- Job: carry a live contact blade on an earth-free steel shaft that two poles share, and insulate the two from each other.
- Datum: shaft axis; z = 0 at the middle of the blade's thickness; the blade points up.
- Blade: 2.5 mm thick, with an 8.1 mm hole on the axis and a 2.92 mm hole 11 mm above.
- Shaft: 4 mm square, its corners rounded to 0.3 mm. Each pole must be able to close by itself, a degree or two apart from the other.
- Bearing: a round bore, 8.0 mm at z 8.6 in one pole and at z 11 in the other, 0.5° wider per side toward the blade, starting at z 1.45.
- Spring rod: 1 mm thick, centred on z 0, with a 2.65 mm eye 15 mm below the axis. It pushes with 18 N, and 20 N at mid stroke.
- Room: z −3.25 to 9.8.
- Swing: 30°. Arcs occur nearby.
- 200,000 a year.

Insulation, a bearing and two pins in one piece call for a moulding. Glass-filled, flame-retardant PBT is stiff and keeps its size in damp air.

- The hub is 8 mm across and runs to z 9.3. Its taper matches the bore's, so the play is even along the bearing: 0.17 mm in one pole and 0.21 mm in the other.
- The square hole is 4.1 mm on a 4 mm shaft. That gives about 1.7° each way, so each pole closes under its own spring. About 1 mm of plastic remains at the hole's corners.
- A 1.8 mm plate backs the blade. The blade presses on a 3 mm post that ends flush with its far face.
- Below, a 4.2 mm seat brings the rod into the blade's plane, and a 2.5 mm stub takes its eye. With 20 N acting 0.6 mm from the stub's root, bending is 20 x 0.6 / 1.53 = 8 MPa.
- The mould parts at the face that the blade lies on.

CAD program (CadQuery, mm):

```python
"""Carrier."""

import math

import cadquery as cq

DRAFT = 0.5
SHAFT = 4
HUB = 8
HUB_L = 9.3
COLLAR = 10.8
PLATE = 1.8
POST = 3
SEAT = 4.2
BLADE_T = 2.5
TOGGLE_R = 15
ROD_T = 1
STUB = 2.5
LINK_R = 11


def mirrored(half):
    """A whole outline from its right half, which runs upward."""
    return half + [(-x, y) for x, y in reversed(half)]


def narrowing(length, draft=DRAFT):
    """What the draft takes off a radius over a length."""
    return length * math.tan(math.radians(draft))


def post(y, d, start, end):
    """A round post between two levels."""
    return (
        cq.Workplane("XZ", origin=(0, y, 0))
        .polyline([(0, start), (d / 2, start), (d / 2 - narrowing(end - start), end), (0, end)])
        .close()
        .revolve(360, (0, 0), (0, 1))
    )


def peg(y, d, start, end, draft=DRAFT, lead=0.3):
    """A round post with a lead-in."""
    shoulder = d / 2 - narrowing(end - lead - start, draft)
    tip = d / 2 - narrowing(end - start, draft) - lead
    return (
        cq.Workplane("XZ", origin=(0, y, 0))
        .polyline([(0, start), (d / 2, start), (shoulder, end - lead), (tip, end), (0, end)])
        .close()
        .revolve(360, (0, 0), (0, 1))
    )


def square_hole(start, end):
    """For the shaft: with 0.1 of play, widening from start to end."""
    length = abs(end - start)
    mouth = SHAFT + 0.1 + 2 * narrowing(length)
    plane = cq.Plane(origin=(0, 0, end), xDir=(1, 0, 0), normal=(0, 0, start - end))
    return cq.Workplane(plane).rect(mouth, mouth).extrude(length, taper=DRAFT)


face, back = -BLADE_T / 2, -BLADE_T / 2 - PLATE

outline = mirrored([(SEAT / 2 + 0.1, -TOGGLE_R - SEAT / 2 - 0.1), (3.6, 0), (3, LINK_R + 3)])
arm = (
    cq.Sketch()
    .polygon(outline + outline[:1])
    .vertices("<Y")
    .fillet(2)
    .reset()
    .vertices(">Y")
    .fillet(2.8)
    .reset()
)

# the plate narrows downward from its face
down = cq.Plane(origin=(0, 0, face), xDir=(-1, 0, 0), normal=(0, 0, -1))
collar = cq.Solid.makeCone(
    COLLAR / 2, COLLAR / 2 - narrowing(PLATE), PLATE, cq.Vector(0, 0, face), cq.Vector(0, 0, -1)
)
carrier = (
    cq.Workplane(down)
    .placeSketch(arm)
    .extrude(PLATE, taper=DRAFT)
    .union(cq.Workplane(obj=collar))
    .union(peg(0, HUB, face, HUB_L))
    .union(peg(LINK_R, POST, face, BLADE_T / 2, draft=0))
    .union(post(-TOGGLE_R, SEAT, face, -ROD_T / 2 - 0.1))
    .union(peg(-TOGGLE_R, STUB, face, 2))
)
for end in (HUB_L, back):  # play on the shaft lets each pole close by itself
    carrier = carrier.cut(square_hole(face, end))

result = carrier
```
